This housing closes the back of a 56.4 mm square stepper motor; from the stator's rear face and the shaft axis (x toward the plugs, y down), it meets a 35 mm stator bore, corners cut to 19, windings 24.75 to their octagon's flats (24.2 beyond 5.6) and 9.6 high, M3 tie screws at (25.3, -16) and its quarter turns, a 22 × 7 bearing ending at 10, an 8 mm shaft, a rotor ending at -2.5, and a 9 × 6 connector at (-1.4, -20.4). Behind follow an encoder board at 15 (bore 12.2, M2.5 at (±20, 0), rest at (0, 18)), an M3 earth lug at (-17.5, -14.5, 16.5), a 50.2 square brake plate at 32 (corners notched to 20.35, M2.5 on 28 × 45.6), a cover at 33 (M3 on 47.14 square), and M12 × 1 plugs at y ±11.5, z 23.5, seated at x 27.75. The air gap is 0.06 mm, the bearing takes 24 N across and 55 N along, and 10,000 a year must be hose-proof at 109 °C.

So many bosses and rooms at 10,000 a year call for a die casting, in A380. The outside leans 0.5° and the rooms 2°, and the end faces carry 0.4 mm of stock for machining.

The air gap decides the front. A 35 mm spigot enters the stator bore, and it is turned together with the 22 mm bearing seat. A cored groove between them, 2.9 mm wide, avoids a thick ring of metal that would cast porous. It ends 9 mm from the stator's face and leaves 3.5 mm behind it; ending at 5.5 mm, it would leave a solid ring 7 mm square. A 17 mm relief, 0.6 deep, keeps the seat's floor off the bearing's inner ring.

A 2.2 mm wall separates windings and encoder, with a window for the connector. On it stand faced bosses for board and lug, and a 12 mm pilot that centres the board. The brake plate drops into a recess 1 mm deep with 0.1 mm of play.

Both end faces have grooves 0.78 mm deep, which squeeze a 1 mm cord by 22%. The plugs' seats are spot-faced, since the drafted side isn't square to them.

CAD program (CadQuery, mm):

```python
"""Rear housing."""

import math
import cadquery as cq

SIDE, CORNER_R = 56.4, 3
SHIELD_L = 11
STACK_L = 52
HOUSING_L = 33
CHANNEL, CHANNEL_R, LIP_R, CHANNEL_END = 19, 4, 2.5, 5.5  # corner channels: wall from the axis, root, lips, run-out in the housing
MOUNT_PITCH = 47.14
TIE_AT = (25.3, -16)
M12_PITCH = 23
M12_Z = 86.5
STOCK = 0.4  # on machined faces
SKIN_DRAFT = 0.5
ROOM_DRAFT, BOSS_DRAFT, ROOT_R = 2, 3, 0.8
LEAD_IN = 0.3
WINDING_ROOM, WINDING_ROOM_R = 25, 2  # octagon round the end turns, to its flats
HOUSING_ROOM_DEPTH = 10.3
BEARING_WALL = 2.2
SPIGOT_D, SPIGOT_L, SPIGOT_RUN_OUT = 35, 1.5, 0.45  # centres in the honed stator bore
BOSS_GROOVE_R, BOSS_GROOVE_W, BOSS_GROOVE_DEPTH = 14.5, 2.9, 9  # cored between bearing seat and spigot, to 3.5 from the encoder's room
REAR_SEAT_DEPTH = 10
RELIEF_D, RELIEF_DEPTH = 17, 0.6  # frees the rear bearing's inner ring
GROOVE_W = 1.3
GROOVE_DEPTH = 0.78
STACK_SEAL, STACK_SEAL_R, COVER_SEAL, COVER_SEAL_R = 26.35, 3.5, 26.75, 3  # their centre lines
TIE_THREAD_L = 7
TIE_DRILL_L = 8.5
ENCODER_ROOM = 24.7
COLUMN, COLUMN_R = 20.6, 2  # inner faces of the corner columns
COVER_THREAD_L = 8.5
COVER_DRILL_L = 10
CARRIER_SCREW_PITCH, CARRIER_BOSS_D, CARRIER_THREAD_L, CARRIER_DRILL_L = (28, 45.6), 5.2, 7, 8.5
RECESS_DEPTH = 1
RECESS_PLAY = 0.1
WINDOW_W, WINDOW_IN, WINDOW_OUT = 14, 14, 24  # the motor header passes the bearing wall here; the inner edge lies in the boss's groove
SHAFT_PASS_D, BOARD_PILOT_D, BOARD_PILOT_H = 9, 12, 4
BOARD_SCREW_X, BOARD_BOSS_D, BOARD_BOSS_H, BOARD_PAD_Y, SPOT_D = 20, 5, 2.5, 18, 6
EARTH_AT = (-17.5, -14.5)
EARTH_BOSS_D = 6.5
EARTH_BOSS_H = 4
M12_SEAT = 27.75
M12_SEAT_D = 18.2
POLES = 8
BEARING_D = 22
CARRIER_HALF = 25.1
CARRIER_R = 2
M12 = dict(d=12)
STACK_END = SHIELD_L + STACK_L
ROOM_FLOOR = HOUSING_ROOM_DEPTH + BEARING_WALL


def tan(degrees):
    return math.tan(math.radians(degrees))


def polar(r, degrees, across=0):
    """The point r out along a direction, and across to its left."""
    c, s = math.cos(math.radians(degrees)), math.sin(math.radians(degrees))
    return (r * c - across * s, r * s + across * c)


def ring_of(count, r, start=0, across=0):
    return [polar(r, start + k * 360 / count, across) for k in range(count)]


def grid_of(dx, dy):
    return [(i * dx / 2, j * dy / 2) for i, j in ((1, 1), (-1, 1), (-1, -1), (1, -1))]


def level(z):
    return cq.Workplane("XY", origin=(0, 0, z))


def edges_at(part, z):
    return part.edges().filter(lambda e: abs(e.BoundingBox().zmin - z) < 1e-3 and abs(e.BoundingBox().zmax - z) < 1e-3)


def placed(tool, points, base=cq.Workplane("XY")):
    """Copies of a tool at points of a workplane."""
    return base.pushPoints(points).eachpoint(lambda loc: tool.val().moved(loc), useLocalCoordinates=True)


TIES = ring_of(4, TIE_AT[0], across=TIE_AT[1])
CORNER_HOLES = grid_of(MOUNT_PITCH, MOUNT_PITCH)
CARRIER_SCREWS = grid_of(*CARRIER_SCREW_PITCH)
BOARD_SCREWS = ring_of(2, BOARD_SCREW_X)


def octagon(to_flats, r):
    corner = to_flats / math.cos(math.pi / POLES)
    return cq.Sketch().regularPolygon(corner, POLES, 180 / POLES).vertices().fillet(r).reset()


def rounded_rect(w, h, r):
    return cq.Sketch().rect(w, h).vertices().fillet(r).reset()


def rounded_square(half, r):
    return rounded_rect(2 * half, 2 * half, r)


def notched_square(half, column, r_out, r_in, boss_d=0):
    """A square that gives way to the four corner columns, and to the carrier's screw bosses."""
    notch = SIDE - 2 * column
    s = (
        cq.Sketch()
        .rect(2 * half, 2 * half)
        .push(grid_of(SIDE, SIDE))
        .rect(notch, notch, mode="s")
        .reset()
        .vertices("not(<X or >X or <Y or >Y)")
        .fillet(r_in)
        .reset()
    )
    if boss_d:
        s = s.push(grid_of(CARRIER_SCREW_PITCH[0], SIDE)).slot(SIDE - CARRIER_SCREW_PITCH[1], boss_d, 90, mode="s").reset()
    return s.vertices("<X or >X or <Y or >Y").fillet(r_out).reset()


def drafted(section, z, height, angle):
    """A section at z, drawn out by height (up or down) with its sides leaning in."""
    plane = cq.Plane(origin=(0, 0, z), xDir=(1, 0, 0), normal=(0, 0, math.copysign(1, height)))
    return cq.Workplane(plane).placeSketch(section).extrude(abs(height), taper=angle)


def turned(points):
    """A half section, (radius, z), revolved about z."""
    return cq.Workplane("XZ").polyline(points).close().revolve(360, (0, 0, 0), (0, 1, 0))


def blind_hole(d, depth, core, drilled):
    """A tapped hole from z = 0 down, with its lead-in, its tap drill and the drill's point."""
    return turned([(0, 0), (d / 2 + 0.1, 0), (d / 2, -0.1), (d / 2, -depth), (core / 2, -depth), (core / 2, -drilled), (0, -drilled - core / 2 / tan(70))])


def bearing_boss(room_depth):
    """Seat and spigot as cast, with a groove between them; z runs from the stack face into the casting."""
    tip, foot, half = -SPIGOT_L - STOCK, room_depth + 1, BOSS_GROOVE_W / 2
    lean = (BOSS_GROOVE_DEPTH - tip) * tan(BOSS_DRAFT)
    boss = turned([
        (0, tip), (BOSS_GROOVE_R - half, tip), (BOSS_GROOVE_R - half + lean, BOSS_GROOVE_DEPTH), (BOSS_GROOVE_R + half - lean, BOSS_GROOVE_DEPTH),
        (BOSS_GROOVE_R + half, tip), (SPIGOT_D / 2 + LEAD_IN, tip), (SPIGOT_D / 2 + LEAD_IN + (foot - tip) * tan(ROOM_DRAFT), foot), (0, foot),
    ])
    return edges_at(boss, BOSS_GROOVE_DEPTH).fillet(ROOT_R)


def winding_room(depth, seat_depth):
    """The room round the end turns and the cored bearing seat."""
    room = drafted(octagon(WINDING_ROOM, WINDING_ROOM_R), -STOCK, depth + STOCK, ROOM_DRAFT).cut(bearing_boss(depth))
    room = edges_at(room, depth).fillet(ROOT_R)
    seat = (
        level(-SPIGOT_L - STOCK)
        .circle(BEARING_D / 2 - LEAD_IN)
        .extrude(seat_depth + SPIGOT_L, taper=ROOM_DRAFT)
        .faces(">Z")
        .edges()
        .fillet(ROOT_R)
    )
    return room.union(seat)


def seal_groove(outer, inner, z, depth):
    return level(z).placeSketch(outer).extrude(depth).cut(level(z).placeSketch(inner).extrude(depth))


def stack_face_cuts(seat_depth, recess_d, recess_depth):
    """What the lathe and the mill take from the side that faces the stack; the recess lies under the bearing seat."""
    r, seat, tip, floor = SPIGOT_D / 2, BEARING_D / 2, -SPIGOT_L, seat_depth + recess_depth
    faced = turned([
        (0, -3), (SIDE, -3), (SIDE, 0), (r + 2, 0), (r + 2, SPIGOT_RUN_OUT), (r, SPIGOT_RUN_OUT), (r, tip + LEAD_IN), (r - LEAD_IN, tip), (seat + 0.5, tip), (seat, tip + 0.5), (seat, seat_depth),
        (recess_d / 2, seat_depth), (recess_d / 2, floor), (0, floor),
    ])
    groove = seal_groove(
        octagon(STACK_SEAL + GROOVE_W / 2, STACK_SEAL_R + GROOVE_W / 2),
        octagon(STACK_SEAL - GROOVE_W / 2, STACK_SEAL_R - GROOVE_W / 2),
        0,
        GROOVE_DEPTH,
    )
    return faced.union(groove)


def channel_end():
    """The ball-cornered end of a corner channel."""
    return cq.Workplane("XY").box(20, 20, 20, centered=False).translate((CHANNEL, CHANNEL, CHANNEL_END - 20)).edges().fillet(CHANNEL_R)


def housing_skin():
    skin = drafted(rounded_square(SIDE / 2, CORNER_R), HOUSING_L + STOCK, -HOUSING_L - 2 * STOCK, SKIN_DRAFT)
    end = channel_end()
    for k in range(4):
        skin = skin.cut(end.rotate((0, 0, 0), (0, 0, 1), 90 * k))

    def on_side(v):
        return max(abs(v.x), abs(v.y)) > SIDE / 2 - CORNER_R / 2 and min(abs(v.x), abs(v.y)) > CHANNEL - 0.1

    return (
        skin.edges()
        .filter(lambda e: 0 < e.positionAt(0.5).z < CHANNEL_END + 0.1 and all(on_side(e.positionAt(t)) for t in (0, 0.5, 1)))
        .fillet(LIP_R)
    )


def encoder_room():
    """The room behind the bearing wall, with its columns and bosses."""
    height = HOUSING_L + STOCK - ROOM_FLOOR
    lean = height * tan(ROOM_DRAFT)
    floor = notched_square(ENCODER_ROOM - lean, COLUMN - lean, 1.8 - lean, COLUMN_R + lean, CARRIER_BOSS_D + 2 * lean)
    rim = notched_square(ENCODER_ROOM, COLUMN, 1.8, COLUMN_R, CARRIER_BOSS_D)
    return (
        level(ROOM_FLOOR)
        .placeSketch(floor, rim.moved(cq.Location(cq.Vector(0, 0, height))))
        .loft(ruled=True)
        .faces("<Z")
        .edges()
        .fillet(ROOT_R)
    )


def housing_boss(d, height):
    """A boss on the bearing wall, with a flared foot."""
    foot = d / 2 + height * tan(BOSS_DRAFT)
    boss = turned([(0, ROOM_FLOOR - 1), (foot + 1, ROOM_FLOOR - 1), (foot + 1, ROOM_FLOOR), (foot, ROOM_FLOOR), (d / 2, ROOM_FLOOR + height), (0, ROOM_FLOOR + height)])
    return edges_at(boss, ROOM_FLOOR).edges(cq.selectors.RadiusNthSelector(0)).fillet(ROOT_R)


def rear_housing_casting():
    """Parted at the rear face, where the cover sits."""
    casting = (
        housing_skin()
        .union(bearing_boss(HOUSING_ROOM_DEPTH))
        .cut(winding_room(HOUSING_ROOM_DEPTH, REAR_SEAT_DEPTH))
        .cut(encoder_room())
    )
    # bosses for the encoder board, its pilot and the earth screw
    casting = (
        casting.union(placed(housing_boss(BOARD_BOSS_D, BOARD_BOSS_H + STOCK), [*BOARD_SCREWS, (0, BOARD_PAD_Y)]))
        .union(placed(housing_boss(EARTH_BOSS_D, EARTH_BOSS_H + STOCK), [EARTH_AT]))
        .union(housing_boss(BOARD_PILOT_D + 2 * LEAD_IN, BOARD_PILOT_H))
    )
    # window for the motor header, through wall and spigot
    lean = (ROOM_FLOOR + SPIGOT_L + STOCK) * tan(ROOM_DRAFT)
    window = drafted(
        rounded_rect(WINDOW_W + 2 * lean, WINDOW_OUT - WINDOW_IN + 2 * lean, 1.5),
        -SPIGOT_L - STOCK,
        ROOM_FLOOR + SPIGOT_L + STOCK + ROOT_R,
        ROOM_DRAFT,
    )
    return casting.cut(window.translate((0, -(WINDOW_IN + WINDOW_OUT) / 2, 0)))


def plug_port(d, seat_d):
    """Spot face, lead-in and fine thread of a plug."""
    return turned([(0, 1), (seat_d / 2, 1), (seat_d / 2, 0), (d / 2 + 0.1, 0), (d / 2, -0.1), (d / 2, -5), (0, -5)])


def carrier_recess():
    return notched_square(CARRIER_HALF + RECESS_PLAY, COLUMN, CARRIER_R, COLUMN_R)


def cover_groove():
    return seal_groove(
        rounded_square(COVER_SEAL + GROOVE_W / 2, COVER_SEAL_R + GROOVE_W / 2),
        rounded_square(COVER_SEAL - GROOVE_W / 2, COVER_SEAL_R - GROOVE_W / 2),
        HOUSING_L,
        -GROOVE_DEPTH,
    )


tie_hole = blind_hole(3, TIE_THREAD_L, 2.5, TIE_DRILL_L).rotate((0, 0, 0), (1, 0, 0), 180)
p = (
    rear_housing_casting()
    .cut(stack_face_cuts(REAR_SEAT_DEPTH, RELIEF_D, RELIEF_DEPTH))
    .cut(level(0).circle(SHAFT_PASS_D / 2).extrude(2 * HOUSING_L, both=True))
    .cut(placed(tie_hole, TIES))
)
# rear face with the seal groove and the carrier's recess
p = (
    p.cut(level(HOUSING_L).rect(2 * SIDE, 2 * SIDE).extrude(5))
    .cut(cover_groove())
    .cut(level(HOUSING_L).placeSketch(carrier_recess()).extrude(-RECESS_DEPTH))
    .cut(placed(blind_hole(3, COVER_THREAD_L, 2.5, COVER_DRILL_L), CORNER_HOLES, level(HOUSING_L)))
    .cut(placed(blind_hole(2.5, CARRIER_THREAD_L, 2.05, CARRIER_DRILL_L), CARRIER_SCREWS, level(HOUSING_L - RECESS_DEPTH)))
)
# faced bosses, pilot and threads for the encoder board and the earth lug
r, top = BOARD_PILOT_D / 2, ROOM_FLOOR + BOARD_PILOT_H
p = (
    p.cut(level(ROOM_FLOOR + BOARD_BOSS_H).pushPoints([*BOARD_SCREWS, (0, BOARD_PAD_Y)]).circle(SPOT_D / 2).extrude(1))
    .cut(level(ROOM_FLOOR + EARTH_BOSS_H).pushPoints([EARTH_AT]).circle(SPOT_D / 2 + 1).extrude(1))
    .cut(turned([(r, ROOM_FLOOR + BOARD_BOSS_H), (r + 1, ROOM_FLOOR + BOARD_BOSS_H), (r + 1, top), (r - LEAD_IN, top), (r, top - LEAD_IN)]))
)
for places, d in ((BOARD_SCREWS, 2.5), ([EARTH_AT], 3)):
    p = p.cut(level(HOUSING_ROOM_DEPTH - 1).pushPoints(places).circle(d / 2).extrude(10))
plug_seats = cq.Workplane("YZ", origin=(M12_SEAT, 0, M12_Z - STACK_END))
p = p.cut(placed(plug_port(M12["d"], M12_SEAT_D), [(side * M12_PITCH / 2, 0) for side in (-1, 1)], plug_seats))

result = p
```
